- This piece carries a prosthetic hand on a bench stand and leads its supply cable in.
- Datum: the tube's inner end, on its axis. The hand's frame has a 12.05 mm bore and its clamp a 12.2 mm bore; together they hold the first 28 mm.
- An M3 screw crosses under the tube, 24.5 mm from the datum and 5 mm below the axis. It must stop the tube turning and sliding.
- The stand grips 12 mm diameter over 30 mm. At least 45 mm must stand free of the hand.
- An M8 socket closes the outer end. Its body has an M10 x 0.75 thread and reaches 12 mm inside.
- A 2.4 mm lead, soldered to the socket, leaves upward between 4 and 10 mm from the datum. It must come away with the tube.
- Bending at the cross screw: 2 N m.
- Indoors; 100 a year.

Drawn 6061-T6 tube, 12 mm outside with a 1.5 mm wall, has nearly the diameter that stand and frame need, so the piece is cut to 79 mm, bored for its thread, tapped, notched and slotted. Drawn tube can come several hundredths over 12 mm, and the frame's bore leaves only 0.05 mm: the first 28 mm are skimmed to 11.98 mm, which leaves 0.07 mm. That leaves 51 mm free of the hand.

The 9 mm bore is just under the core size of the M10 x 0.75 thread, 9.19 mm, and would bind on the socket. So that end is bored to 9.25 mm before it is tapped; 1 mm of wall remains outside the thread. The thread runs 13.5 mm deep, 1.5 more than the socket.

A slot 3.2 mm wide and 12 mm long lets the lead rise. It is open at the inner end, so the lead slides out with the tube. Tumbling takes off the edges that could cut it. The M3 screw's thread stands 1 mm into the bore, where the lead can lie on it, so the lead has a heat-shrink sleeve from 15 to 35 mm from the datum. It is shrunk on before the lead goes into the tube, 32 to 52 mm from the socket's inner end.

The notch for the M3 screw is 3.1 mm wide and locks both turning and sliding. It is also the weakest section: about 55 mm³ of modulus, so 2 N m gives 36 MPa, far below yield.

The model, in build123d, shows the thread as its plain 9.25 mm bore, and the edges as they are before tumbling:

```python
"""Display tube. The display tube: an open slot for the supply lead, a notch for the cotter screw, and the socket's thread at the far end. The inner end is at z = 0, and up in the hand is +y here."""

from build123d import *

LEAD_IN = 0.3
CLAMP_SCREW_X = -3.5
COTTER_Z = -5  # the screw's thread stands 1 mm into the bore: the lead is sleeved there
NOTCH, SOCKET_SPARE = 3.1, 1.5
TUBE_D = 12
TUBE_WALL = 1.5
TUBE_LENGTH = 79
TUBE_DEPTH = 28
SEAT_D = 11.98  # skimmed over that depth, for the frame's 12.05 bore
TUBE_SLOT = (12, 3.2)
SOCKET_BORE = 9.25  # tapped M10 x 0.75
SOCKET_TAIL = 12


def block(xs, ys, zs):
    return Solid.make_box(xs[1] - xs[0], ys[1] - ys[0], zs[1] - zs[0], Plane((xs[0], ys[0], zs[0])))


def turned(*points):
    """A solid turned about z from radii and heights."""
    return Solid.revolve(Face(Wire.make_polygon([(r, 0, z) for r, z in points])), 360, Axis.Z)


r, seat, bore, notch = TUBE_D / 2, SEAT_D / 2, TUBE_D / 2 - TUBE_WALL, TUBE_DEPTH + CLAMP_SCREW_X
with BuildPart() as piece:
    add(turned((bore, 0), (seat - LEAD_IN, 0), (seat, LEAD_IN), (seat, TUBE_DEPTH), (r, TUBE_DEPTH), (r, TUBE_LENGTH), (SOCKET_BORE / 2, TUBE_LENGTH),
               (SOCKET_BORE / 2, TUBE_LENGTH - SOCKET_TAIL - SOCKET_SPARE), (bore, TUBE_LENGTH - SOCKET_TAIL - SOCKET_SPARE)))
    add(block((-r, r), (-r, COTTER_Z + NOTCH / 2), (notch - NOTCH / 2, notch + NOTCH / 2)), mode=Mode.SUBTRACT)
    with BuildSketch(Plane.XZ):
        SlotOverall(2 * TUBE_SLOT[0], TUBE_SLOT[1], rotation=90)
    extrude(amount=-r, mode=Mode.SUBTRACT)

result = piece.part
```
